Four air jets, each about 10 mm wide, blow into a closed exhaust duct 32 mm wide, 180 mm long and 21 mm high, with 7 mm corner radii, and their noise has to be damped by a lining on its roof and another on its floor. Measured from the duct's rear end, the jets enter through a side wall at 10, 37, 63 and 90 mm, 11 mm above the floor, and the air leaves through a roof opening between 129 and 169 mm. The air carries dust and reaches 1,212 NL/min; 200 linings are needed a year.

Dust would soon blind a lining that the air had to pass through, so it runs along this one. Needle felt 4 mm thick on roof and floor leaves 13 mm between them, which clears the 10 mm jets. The free section is 32 × 13 = 416 mm², and the full flow passes at about 49 m/s.

Each piece is 126 mm long. Set 0.5 mm from the rear end, it runs past all four jets and stops about 3 mm before the roof opening, so one shape serves both faces. Its width of 31 mm and its 6.5 mm corners leave 0.5 mm at the sides and the rear, and it drops in without buckling.

The felt is self-adhesive sheet, cut flat to its outline. It needs no tool and no fastener.

CAD program (CadQuery, mm):

```python
"""Silencer."""

import cadquery as cq

DUCT_W = 32
DUCT_R = 7
FELT_L, FELT_T, FELT_PLAY = 126, 4, 0.5

# self-adhesive needle felt on the duct's roof and floor
felt = (
    cq.Workplane("XY")
    .rect(DUCT_W - 2 * FELT_PLAY, FELT_L)
    .extrude(FELT_T)
    .edges("|Z")
    .fillet(DUCT_R - FELT_PLAY)
)

result = felt
```
